A survey drone stands on two skids, and this part joins each skid to its leg at a right angle. The skid is a straight tube 16 mm in diameter that runs through; foam sleeves cover it up to 30 mm from the leg's axis on either side. The leg is a tube 18 mm in diameter whose end stands 10 mm from the skid's axis and has two opposite notches, 4 mm wide and 6 mm deep, on a line square to the skid. The skid must not slide, or turn about the leg. A hard landing puts 93 N on each skid. Both tubes should be replaceable, on wet or stony ground the part gets knocked, and 200 are wanted a year.

Two crossing bores with clamps would take several set-ups to mill, while sintered PA12 gives the whole shape at once, needs no mould for 200 a year, and takes knocks.

A 22 mm barrel, 56 mm long, holds the skid and just fits between the sleeves. A 23 mm socket rises from it and grips the last 20 mm of the leg. I cut a single 1.5 mm slit along the skid and up through the socket, so two M3 screws pinch both tubes together. The screws stand 14.5 mm either side of the leg's axis and 18 mm above the skid's, in an 11 mm thick web that also braces the corner between the two barrels.

Friction alone might let the skid swing round the leg after a knock. A 3.5 mm key across the socket's floor enters the leg's notches and stops that, with 0.25 mm of play on each side.

CAD program (CadQuery, mm):

```python
"""Skid tee. The skid runs along y, the leg up z; one slit lets two screws pinch both."""

import cadquery as cq

M3_CLEAR = 3.4
LEAD_IN = 0.5
LEG_D = 18
LEG_NOTCH, TEE_KEY = (4, 4), 3.5  # keys the skid against turning
TEE_D, TEE_H, TEE_BAR_D, TEE_BAR_L, TEE_FLOOR, TEE_SLIT = 23, 30, 22, 56, 10, 1.5
TEE_SCREWS, TEE_LUG_W = ((-14.5, 18), (14.5, 18)), 11
SKID_D = 16


def turned(points):
    """A solid turned about z from a closed outline of straight lines: (radius, z)."""
    return cq.Workplane("XZ").polyline(points).close().revolve(360, (0, 0), (0, 1))


y, z = TEE_SCREWS[-1]
lug = (
    cq.Workplane("XY", origin=(0, 0, z / 2 + 2))
    .box(TEE_LUG_W, 2 * y + 8, z + 4)
    .edges("|X")
    .fillet(3.9)
)
socket = turned([(0, TEE_FLOOR), (LEG_D / 2, TEE_FLOOR), (LEG_D / 2, TEE_H - LEAD_IN), (LEG_D / 2 + LEAD_IN, TEE_H), (0, TEE_H)])
key = (
    cq.Workplane("XY", origin=(0, 0, TEE_FLOOR - 1))
    .box(LEG_D + 2, TEE_KEY, LEG_NOTCH[1] + 1, centered=(True, True, False))
)
slit = cq.Workplane("XY").box(TEE_SLIT, 2 * TEE_BAR_L, TEE_H, centered=(True, True, False))
screws = cq.Workplane("YZ").pushPoints(TEE_SCREWS).circle(M3_CLEAR / 2).extrude(TEE_D, both=True)

result = (
    cq.Workplane("XZ")
    .circle(TEE_BAR_D / 2)
    .extrude(TEE_BAR_L / 2, both=True)
    .union(turned([(0, 0), (TEE_BAR_D / 2 - 0.5, 0), (TEE_D / 2, TEE_FLOOR), (TEE_D / 2, TEE_H - 1), (TEE_D / 2 - 1, TEE_H), (0, TEE_H)]))
    .union(lug)
    .cut(cq.Workplane("XZ").circle(SKID_D / 2).extrude(TEE_BAR_L / 2, both=True))
    .cut(socket)
    .union(key)
    .cut(slit)
    .cut(screws)
)
```
